A toy gearmotor needs the housing half beside the wheel, which holds three gear wheels. 20,000 a year.

Datum: the output shaft's axis, x forward, y up; z outward from the wheel-side face.
- The wheel turns 0.7 mm away from that face.
- Output shaft: 6.0 mm, greased, passing through; its gear is 18.9 mm across.
- Two steel pins, 1.5 × 10 mm, at (11.15, -1.47) and (20.57, 1.06), starting at z = 0.5. Their gears start at z = 1.6 and 2.6. The second pin's gear is 14.9 mm across.
- A flat plate closes it at z = 9.8. The plate has 2.4 mm screw holes at (27, -8.5) and (-8.5, 8.5), and 1.9 mm locating holes at (27, 8.5) and (-8.5, -8.5). It is 1.2 mm thick, and the pins' outer ends stand in its 1.6 mm pockets, 0.7 mm deep. The motor case lies on it and has the same screw and locating holes.
- A body part stands 30 mm ahead of the axis, and a flat plate lies 11 mm above it.
- With the wheel held, a pin presses with up to 8 N.

Gear centres matter most, so all bores are formed by one mould half. The case is an ABS tray, injection moulded, that parts at its rim.

It is 40.5 × 22 mm and 9.8 mm deep, with a 1.2 mm floor and walls of about 1.1 mm. The output gear clears the walls by nearly 0.4 mm, and the outside stays 0.5 mm behind the body part in front.

The shaft runs in a 6.2 mm hole in the floor. The pins are pressed into 1.48 mm holes, each with a step at z = 0.5 that stops the pin. Low bosses end 0.1 mm under the gears and give the pins 1 and 2 mm of hold, and the plate's pockets support their outer ends. At the shorter one, 8 N over 1.5 mm² is about 5 MPa.

Two 1.8 mm dowels, 4 mm long, are moulded on the rim and line up the plate and the motor case. In the other corners, bosses have 1.8 mm pilot holes for 2.2 mm tapping screws, so no inserts are needed.

The model, in FreeCAD:

```python
"""Gear case. The tray beside the wheel, which holds the gears"""

import math
import FreeCAD as App
import Part
from FreeCAD import Vector

THICK = 3
HOLE = 3.2
GRIP = 0.02  # peg() adds this to the diameter it is given; the dowels are asked for that much thinner, and come out at DOWEL_D
PEG_NOSE, PEG_TAPER = 1.1, 0.04  # a peg's tapered end, and what its radius loses there
LEAD_IN = 0.3
WALL = 1.2
RIB = 1
DRAFT = 0.6
INSIDE_R = 0.6
RUN = 0.2  # running clearance, on the diameter
PILOT_22 = 1.8
PILOT_DEEP = 6.2
DRIVE_FRONT, DRIVE_REAR, DRIVE_H, DRIVE_CORNER = 29.5, 11, 22, 2.5
GEAR_ROOM_TOP = 9.8
MOTOR_SEAT = GEAR_ROOM_TOP + WALL
DRIVE_CORNERS = [(DRIVE_FRONT, -DRIVE_H / 2), (-DRIVE_REAR, DRIVE_H / 2)]
DRIVE_SCREWS = [(x - math.copysign(DRIVE_CORNER, x), y - math.copysign(DRIVE_CORNER, y)) for x, y in DRIVE_CORNERS]
DRIVE_DOWELS = [(x, -y) for x, y in DRIVE_SCREWS]  # line up gear case, middle plate and motor case
DOWEL_D = 1.8
DOWEL_L = 4
DOWEL_BOSS = 3.6
MODULE = 0.5
SECOND_TEETH = 30
OUTPUT_TEETH = 36
PINION_TEETH = 9
STAGE_ANGLES = (-7.5, 15, 166)  # lines of centres: output to second gear, to first gear, to motor
GEAR_PIN_L = 10
GEAR_PIN_HOLE = 1.48
GEAR_PLAY = 0.1
SECOND_LOW = 1.6
FIRST_LOW = 2.6
PIN_SHOULDER, PIN_VENT = (MOTOR_SEAT - GEAR_PIN_L) / 2, 1  # a step in the hole stops each end of a gear pin
JOURNAL_D = 6
BOSS_D = 4.2


def polar(r, degrees):
    return Vector(r * math.cos(math.radians(degrees)), r * math.sin(math.radians(degrees)), 0)


SECOND_AT = polar(MODULE * (OUTPUT_TEETH + PINION_TEETH) / 2, STAGE_ANGLES[0])
FIRST_AT = SECOND_AT + polar(MODULE * (SECOND_TEETH + PINION_TEETH) / 2, STAGE_ANGLES[1])


def peg(length=THICK, hole=HOLE):
    """A plain round peg on the XY plane, with a tapered end and a lead-in."""
    full, slim = (hole + GRIP) / 2, (hole + GRIP) / 2 - PEG_TAPER
    return turned((0, 0), (full, 0), (full, length - PEG_NOSE), (slim, length - LEAD_IN), (slim - LEAD_IN, length), (0, length))


def inside_corners(part):
    """The sharp edges at which two faces meet in a hollow."""
    return [
        e for e in part.Edges
        if min(v.Z for v in e.Vertexes) > WALL - 0.01 and e.CenterOfMass.z < GEAR_ROOM_TOP - 0.01
    ]


def drafted(height, draft=DRAFT):
    """What a drafted wall of this height moves sideways."""
    return height * math.tan(math.radians(draft))


def post(d, height, at, direction=Vector(0, 0, 1)):
    """A drafted boss or core pin, d across at its root."""
    return Part.makeCone(d / 2, d / 2 - drafted(height), height, at, direction)


def turned(*profile):
    """A solid of revolution about z, from (r, z) corners."""
    points = [Vector(r, 0, z) for r, z in profile]
    face = Part.Face(Part.makePolygon(points + points[:1]))
    return face.revolve(Vector(0, 0, 0), Vector(0, 0, 1), 360)


def drive_outline(z, less=0.0, screw_r=None, dowel_r=None):
    """The rounded outline at height z; with radii, it goes around the bosses in the corners."""
    corners = [DRIVE_SCREWS[0], DRIVE_DOWELS[0], DRIVE_SCREWS[1], DRIVE_DOWELS[1]]
    wall = DRIVE_CORNER - less
    arcs = []
    for i, (x, y) in enumerate(corners):
        start = 90 * i - 90
        r = (screw_r, dowel_r)[i % 2]
        if r:
            spread = math.degrees(math.acos(wall / r))
            angles = (start - spread, start + 225, start + 90 + spread)
        else:
            r = wall
            angles = (start, start + 45, start + 90)
        arcs.append([Vector(x, y, z) + polar(r, a) for a in angles])
    edges = []
    for i, arc in enumerate(arcs):
        edges.append(Part.Arc(*arc).toShape())
        edges.append(Part.LineSegment(arc[2], arcs[(i + 1) % 4][0]).toShape())
    return Part.Wire(edges)


case = Part.makeLoft([drive_outline(GEAR_ROOM_TOP), drive_outline(0, drafted(GEAR_ROOM_TOP))], True, True)

slope = drafted(GEAR_ROOM_TOP - WALL)
room = Part.makeLoft(
    [
        drive_outline(GEAR_ROOM_TOP, WALL - 0.1, BOSS_D / 2 + 0.1, DOWEL_BOSS / 2),
        drive_outline(WALL, WALL - 0.1 + slope, BOSS_D / 2 + 0.1 + slope, DOWEL_BOSS / 2 + slope),
    ],
    True,
    True,
)
case = case.cut(room)
case = case.makeFillet(INSIDE_R, inside_corners(case))

for at, top in ((SECOND_AT, SECOND_LOW), (FIRST_AT, FIRST_LOW)):
    case = case.fuse(post(BOSS_D, top - GEAR_PLAY - WALL, Vector(at.x, at.y, WALL)))
    case = case.cut(Part.makeCylinder(PIN_VENT / 2, 2 * WALL, Vector(at.x, at.y, 0)))
    case = case.cut(Part.makeCylinder(GEAR_PIN_HOLE / 2, top, Vector(at.x, at.y, PIN_SHOULDER)))
case = case.cut(Part.makeCylinder((JOURNAL_D + RUN) / 2, 2 * WALL))
for x, y in DRIVE_SCREWS:
    case = case.cut(post(PILOT_22, PILOT_DEEP + RIB, Vector(x, y, GEAR_ROOM_TOP), Vector(0, 0, -1)))
for x, y in DRIVE_DOWELS:
    case = case.fuse(peg(DOWEL_L, DOWEL_D - GRIP).translated(Vector(x, y, GEAR_ROOM_TOP)))

result = case.removeSplitter()
Part.show(result)
```
